The grip of a tool trolley's push handle is yours to design. It bridges two upright brackets of 2 mm mild steel on the trolley's side.

The brackets' facing sides are 196 mm apart. They stand 73 mm out from their feet and taper from 41 mm high at the root to 30 at the outer end, where the corners are rounded to 7 mm. The bar has to lie within that outline and leave at least 50 mm behind it for a gloved hand.

A user pushes or pulls with up to 200 N, in the worst case at mid-length. Hands are often oily, and the trolley stands in unheated garages. We build 10,000 trolleys a year, with one bar each.

Rectangular tube needs only sawing and one drilled hole, so the bar is S235 tube, 15 by 25 mm with a 1 mm wall and 4 mm corners, cut square to 196 mm.

Its 25 mm side stands upright and fits the brackets' 30 mm ends. The 15 mm depth leaves 56 mm for the hand when the bar's front is 2 mm inside the brackets' ends.

Treat it as simply supported: 200 N x 196 mm / 4 = 9.8 Nm. Bent across its 15 mm depth, the tube has a modulus of about 330 mm³, so the stress is 30 MPa against a yield of 235.

The ends are welded to the brackets, which closes the tube. A 3 mm hole in the middle of the underside vents it during welding. The handle is powder coated after welding.

CAD program (FreeCAD, mm):

```python
"""Handle bar."""

import FreeCAD as App
import Part
from FreeCAD import Vector

THICK = 2
HANDLE_SPAN = 200
BAR_W, BAR_H, BAR_WALL, BAR_R, BAR_VENT = 15, 25, 1, 4, 3
BAR_L = HANDLE_SPAN - 2 * THICK


def rounded_bar(width, length, height, radius):
    """Centred box with its edges along Y rounded."""
    box = Part.makeBox(width, length, height, Vector(-width / 2, -length / 2, -height / 2))
    edges = [e for e in box.Edges if abs(e.tangentAt(e.FirstParameter).y) > 0.99]
    return box.makeFillet(radius, edges)


bore = rounded_bar(BAR_W - 2 * BAR_WALL, BAR_L, BAR_H - 2 * BAR_WALL, BAR_R - BAR_WALL)
vent = Part.makeCylinder(BAR_VENT / 2, BAR_H, Vector(0, 0, -BAR_H))

bar = rounded_bar(BAR_W, BAR_L, BAR_H, BAR_R)
bar = bar.cut(bore)
bar = bar.cut(vent)  # vent for welding

result = bar
Part.show(result)
```
